- Job: carries a servo motor on its machine and holds the front bearing and oil seal. 10,000 a year.
- Datum: shaft axis and mounting face, z = 0, plus toward the shaft tip.
- Machine: flange 180 mm square, 230 over corners; pilot 114.3 h6, 3.2 high; four M12 bolts at (±70.7, ±70.7).
- Frame: end face at z = -20, bore 158 mm. Four M10 screws reach 15 mm in, at (80.5, -49.5) and every 90° on. A 4 mm dowel at (68, -52) stands out 3.5 mm.
- Bearing 45 x 85 x 19, front face at z = -12, clamped from behind by a 3 mm steel plate with four M5 x 12 screws at (±40.3, ±40.3).
- Oil seal 65 x 8, back at z = -7. An opened circlip, 58.4 mm over its lugs, must pass.
- Loads: 2.9 kN across the bearing, 490 N inward, 45 N m.
- Coolant spray; the frame joint must be watertight. Runs up to 60 K above the workshop.

The flange must be solid round the M12 bolts, and I make it 18 mm thick. Pressure die casting would leave pores in such a section, so I choose gravity die casting in A356, with risers whose feet are turned away with the front face.

Behind the flange the metal thins to a 5.5 mm web with eight ribs, which tie the bearing hub to the spigot. The hub's wall is 5 mm.

Over 60 K the aluminium seat grows about 0.05 mm more than the steel ring, so an M7 fit alone would let go. I bore the seat 18.75 mm deep for the 19 mm ring; the plate then bears on the ring first and clamps it.

The bore behind the seal is 60 mm, so the opened circlip passes. The spigot carries a 1.5 mm O-ring in a groove whose floor lies 1.15 mm from the frame's bore. The M10 holes go right through, but lie outside that ring.

The model, in CadQuery:

```python
"""Front bracket."""

import math
import cadquery as cq

FRONT_STOCK = 1.2
TAP_DRILL = {3: 2.5, 4: 3.3, 5: 4.2, 10: 8.5, 12: 10.2}
PITCH = {3: 0.5, 4: 0.7, 5: 0.8, 10: 1.5, 12: 1.75}
DRILL_POINT = 140
FLANGE, FLANGE_DIAGONAL, FLANGE_BLEND, FLANGE_T, FLANGE_DRAFT, FLANGE_EDGE = 180, 230, 12, 18, 1.2, 0.8
COLLAR_BLEND = 1.5
BOLT_CIRCLE, BOLT_HOLE = 200, 13.5  # for M12 bolts
PILOT_D, PILOT_H = 114.29, 3.2  # 114.3 h6
RECESS_D, RECESS_DEPTH, RECESS_RIBS = 106, 5, 4
SEAL_HUB_D, SEAL_HUB_H = 76, 1.5
SEAL_D = 65
SEAL_SEAT = -7
SEAL_LIP_D = 60
SEAL_LIP_BACK = -9.3
FRONT_WALL = 5.5
RIBS = 8
FRONT_FILLET = 1.6
FRONT_HUB_D, FRONT_RELIEF_D, FRONT_RIB_DEPTH = 95, 76, 21
HUB_LID_T = 9
FRAME_FRONT = -20
BARREL_R = 86
LUG_EDGE = 58
CORNER_EDGE = 53
TIE = (80.5, -49.5)
TIE_SCREW = 10
DOWEL = (68, -52)
DOWEL_D = 4
DOWEL_OUT = 3.5
DOWEL_PLAY = 0.05
FRONT_BORE = 158
SPIGOT_L, SPIGOT_PLAY, SPIGOT_IN = 5.5, 0.1, 149  # H8/f7
GROOVE_W = 2.1
GROOVE_DEPTH = 1.15
GROOVE_AT = 1.4
PLATE_PROUD = 0.5
FRONT_BEARING, FRONT_BEARING_Z = (45, 85, 19), -31  # 6209, fixed
FRONT_SEAT_GRIP, RETAINER_NIP = 0.02, 0.25  # M7; the ring stands proud of the hub, and the retainer's ears spring down onto their bosses
RETAINER_T = 3
RETAINER_SCREW_R = 57
RETAINER_BOSS = 11


def polar(r, angle):
    return r * math.cos(math.radians(angle)), r * math.sin(math.radians(angle))


def windmill(points):
    """The points of one side, repeated on all four."""
    return [(x * c - y * s, x * s + y * c) for c, s in ((1, 0), (0, 1), (-1, 0), (0, -1)) for x, y in points]


def outline(points):
    """A sketch through the points; a third number rounds that corner."""
    area = sum(a[0] * b[1] - a[1] * b[0] for a, b in zip(points, [*points[1:], points[0]]))
    corners = [p[:2] for p in (points if area > 0 else points[::-1])]
    shape = cq.Sketch().polygon([*corners, corners[0]])
    for x, y, radius in (p for p in points if len(p) > 2):
        shape = shape.reset().vertices(cq.selectors.NearestToPointSelector((x, y, 0))).fillet(radius)
    return shape.reset()


def turned(points):
    """A solid turned about Z from half its section: (radius, z)."""
    return cq.Workplane("XZ").placeSketch(outline(points)).revolve(360, (0, 0, 0), (0, 1, 0))


def drilled(d, depth, thread=0, thread_depth=0):
    """A blind hole from z = 0 upward, with the drill's point and its thread at the major diameter."""
    point = d / 2 / math.tan(math.radians(DRILL_POINT / 2))
    mouth = [(thread / 2, 0), (thread / 2, thread_depth), (d / 2, thread_depth)] if thread else [(d / 2, 0)]
    return turned([(0, 0), *mouth, (d / 2, depth), (0, depth + point)])


def hole_depths(thread, engaged):
    """Depths of thread and drill for a screw that goes in so far."""
    return round(engaged + 1.6 * PITCH[thread], 1), round(engaged + 3.2 * PITCH[thread], 1)


def tapped(thread, engaged):
    thread_depth, depth = hole_depths(thread, engaged)
    return drilled(TAP_DRILL[thread], depth, thread, thread_depth)


def placed(shape, points, z):
    """Copies of a shape at the points, at height z."""
    return cq.Workplane(origin=(0, 0, z)).pushPoints(points).eachpoint(lambda loc: shape.moved(loc), True)


def inside_corners(part):
    """The sharp hollow edges of a casting."""
    solid = part.val()

    def hollow(edge):
        faces = edge.ancestors(solid, "Face").Faces()
        if len(faces) != 2:
            return False
        middle = edge.positionAt(0.5)
        a, b = (face.normalAt(middle) for face in faces)
        # square to the corner's bisector there is metal only if the corner is hollow
        return a.cross(b).Length > 0.4 and solid.isInside(middle + (a - b) * 0.05)

    return part.edges().filter(hollow)


def envelope(reach, proud, height, root=1):
    """The frame's outline without its fins, as a plate on z = 0."""
    plate = cq.Workplane().circle(BARREL_R + proud).extrude(height)
    side = (
        cq.Workplane()
        .center(reach / 2, (CORNER_EDGE - LUG_EDGE) / 2)
        .rect(reach, CORNER_EDGE + LUG_EDGE + 2 * proud)
        .extrude(height)
    )
    for k in range(4):
        plate = plate.union(side.rotate((0, 0, 0), (0, 0, 1), 90 * k))
    return (
        plate
        .edges("|Z").filter(lambda e: max(abs(e.Center().x), abs(e.Center().y)) > reach - 0.01).fillet(1.2)
        .edges("|Z").filter(lambda e: abs(math.hypot(e.Center().x, e.Center().y) - BARREL_R - proud) < 0.01).fillet(root)
    )


def spigot(bore, face, way):
    """A bracket's spigot with its O-ring groove and lead-in, from the joint face to its end."""
    r = (bore - SPIGOT_PLAY) / 2
    floor = bore / 2 - GROOVE_DEPTH
    steps = [(r, 0), (r, GROOVE_AT), (floor, GROOVE_AT), (floor, GROOVE_AT + GROOVE_W), (r, GROOVE_AT + GROOVE_W), (r, SPIGOT_L - 0.5), (r - 0.5, SPIGOT_L)]
    return [(x, face + way * z) for x, z in steps]


BOLTS = [polar(BOLT_CIRCLE / 2, 45 + 90 * k) for k in range(4)]
RETAINER_SCREWS = [polar(RETAINER_SCREW_R, 45 + 90 * k) for k in range(4)]
RETAINER_ENGAGED = 12 - RETAINER_T
FRONT_SHOULDER = FRONT_BEARING_Z + FRONT_BEARING[2]
FRONT_WEB, FRONT_HUB_END = -RECESS_DEPTH - FRONT_WALL, FRONT_BEARING_Z + RETAINER_NIP
SAW_LEVEL = PILOT_H + FRONT_STOCK


def flange_outline():
    return cq.Sketch().rect(FLANGE, FLANGE).circle(FLANGE_DIAGONAL / 2, mode="i").vertices().fillet(FLANGE_BLEND).reset()


def front_casting():
    stock = FRONT_STOCK
    hub_end, joint, spigot_end = FRONT_HUB_END - stock, FRAME_FRONT - stock, FRAME_FRONT - SPIGOT_L - stock
    pilot, recess, seat, spigot_r = PILOT_D / 2 + stock, RECESS_D / 2, FRONT_BEARING[1] / 2 - stock, FRONT_BORE / 2 + stock
    lip = SEAL_LIP_D / 2 - stock

    # the collar that meets the frame, blended into the flange's back
    collar_h = -FLANGE_T - joint
    casting = (
        cq.Workplane(origin=(0, 0, -FLANGE_T))
        .box(2 * FLANGE, 2 * FLANGE, 1, centered=(True, True, False))
        .union(envelope(FLANGE / 2 + 5, PLATE_PROUD, collar_h, root=2).translate((0, 0, joint)))
    )
    casting = inside_corners(casting).fillet(COLLAR_BLEND)
    casting = (
        casting
        .intersect(cq.Workplane(origin=(0, 0, joint)).placeSketch(flange_outline()).extrude(collar_h))
        .union(cq.Workplane(origin=(0, 0, -FLANGE_T)).placeSketch(flange_outline()).extrude(FLANGE_T + stock, taper=FLANGE_DRAFT))
        .cut(cq.Workplane(origin=(0, 0, -50)).circle(spigot_r - 2).extrude(100))
    )

    # pilot ring, the lid over the seal's seat, web, bearing hub and spigot
    casting = casting.union(turned([
        (spigot_r + 3, stock), (pilot + 0.15, stock, FRONT_FILLET), (pilot, SAW_LEVEL), (0, SAW_LEVEL),
        (0, SAW_LEVEL - HUB_LID_T), (lip - 0.2, SAW_LEVEL - HUB_LID_T, 2), (lip + 0.2, SEAL_LIP_BACK), (FRONT_RELIEF_D / 2 - 0.1, SEAL_LIP_BACK, 1.5),
        (FRONT_RELIEF_D / 2, FRONT_SHOULDER - stock), (seat - 0.55, FRONT_SHOULDER - stock), (seat + 0.15, hub_end), (FRONT_HUB_D / 2, hub_end),
        (FRONT_HUB_D / 2 + 0.8, FRONT_WEB, 2), (recess + 4, FRONT_WEB, 3), (recess + 8, -FRONT_WALL, 3), (SPIGOT_IN / 2 - 0.8, -FRONT_WALL, 3),
        (SPIGOT_IN / 2, spigot_end), (spigot_r - 0.1, spigot_end), (spigot_r + 0.1, joint, FRONT_FILLET), (spigot_r + 3, joint)]))

    # ribs behind the web, and bosses for the retainer's screws
    ribs = (
        cq.Workplane()
        .polarArray((FRONT_HUB_D + SPIGOT_IN) / 4 + 0.5, 0, 360, RIBS)
        .rect((SPIGOT_IN - FRONT_HUB_D) / 2 + 3, FRONT_WALL - 0.5)
        .extrude(FRONT_RIB_DEPTH - FRONT_WALL + 1, taper=2)
        .rotate((0, 0, 0), (1, 0, 0), 180)
        .translate((0, 0, 1 - FRONT_WALL))
    )
    casting = casting.union(ribs)
    casting = (
        inside_corners(casting)
        .filter(lambda e: e.positionAt(0.5).z < 0 and math.hypot(e.positionAt(0.5).x, e.positionAt(0.5).y) < SPIGOT_IN / 2)
        .fillet(FRONT_FILLET)
    )
    boss = cq.Solid.makeCone(RETAINER_BOSS / 2 - 0.5, RETAINER_BOSS / 2 + 0.5, 1 - FRONT_WALL - hub_end)
    casting = casting.union(placed(boss, RETAINER_SCREWS, hub_end))

    # the ribbed recess round the seal's hub
    casting = casting.cut(turned([(recess, SAW_LEVEL), (recess - 0.5, -RECESS_DEPTH, 2), (SEAL_HUB_D / 2 + 0.4, -RECESS_DEPTH, 2), (SEAL_HUB_D / 2 - 0.2, SAW_LEVEL)]))
    recess_ribs = (
        cq.Workplane(origin=(0, 0, -RECESS_DEPTH - 1))
        .polarArray((SEAL_HUB_D + RECESS_D) / 4, 45, 360, RECESS_RIBS)
        .rect((RECESS_D - SEAL_HUB_D) / 2 + 3, FRONT_WALL - 1)
        .extrude(RECESS_DEPTH, taper=4)
    )
    casting = casting.union(recess_ribs)
    return (
        inside_corners(casting)
        .filter(lambda e: e.positionAt(0.5).z > -RECESS_DEPTH - 0.1 and e.Length() < recess)
        .fillet(FRONT_FILLET)
    )


FRONT_FACE = [(PILOT_D / 2 - 0.5, PILOT_H), (PILOT_D / 2, PILOT_H - 0.5), (PILOT_D / 2, 0)]
SEAL_BORE = [(SEAL_D / 2 + 0.5, SEAL_HUB_H), (SEAL_D / 2, SEAL_HUB_H - 1.4), (SEAL_D / 2, SEAL_SEAT)]
FRONT_SEAT_R = (FRONT_BEARING[1] - FRONT_SEAT_GRIP) / 2
FRONT_SEAT = [(FRONT_SEAT_R + 0.6, FRONT_HUB_END), (FRONT_SEAT_R, FRONT_HUB_END + 0.6), (FRONT_SEAT_R, FRONT_SHOULDER)]

bracket = (
    front_casting()
    .cut(turned([(0, 10), (0, SEAL_HUB_H), (SEAL_HUB_D / 2 + 2, SEAL_HUB_H), (SEAL_HUB_D / 2 + 2, PILOT_H), *FRONT_FACE, (FLANGE, 0), (FLANGE, 10)]))
    .cut(turned([(0, SEAL_HUB_H), *SEAL_BORE, (SEAL_LIP_D / 2, SEAL_SEAT), (SEAL_LIP_D / 2, FRONT_SHOULDER), *FRONT_SEAT[::-1], (SPIGOT_IN / 2 - 2, FRONT_HUB_END),
                 (SPIGOT_IN / 2 - 2, FRAME_FRONT - SPIGOT_L), *spigot(FRONT_BORE, FRAME_FRONT, -1)[::-1], (FLANGE, FRAME_FRONT), (FLANGE, -40), (0, -40)]))
)
bracket = (
    bracket.edges()
    .filter(lambda e: abs(e.Center().z) < 0.01 and math.hypot(e.Center().x, e.Center().y) > PILOT_D / 2 + 1)
    .chamfer(FLANGE_EDGE)
)
bracket = (
    bracket
    .cut(cq.Workplane(origin=(0, 0, -40)).pushPoints(BOLTS).circle(BOLT_HOLE / 2).extrude(60))
    .cut(placed(cq.Solid.makeCone(BOLT_HOLE / 2 + 0.7, BOLT_HOLE / 2, 0.7), BOLTS, -FLANGE_T))
    .cut(cq.Workplane(origin=(0, 0, -40)).pushPoints(windmill([TIE])).circle(TIE_SCREW / 2).extrude(60))  # M10
    .cut(placed(tapped(5, RETAINER_ENGAGED).val(), RETAINER_SCREWS, FRONT_HUB_END))
    .cut(placed(drilled(DOWEL_D + DOWEL_PLAY, DOWEL_OUT + 1).val(), [DOWEL], FRAME_FRONT))
)

result = bracket
```
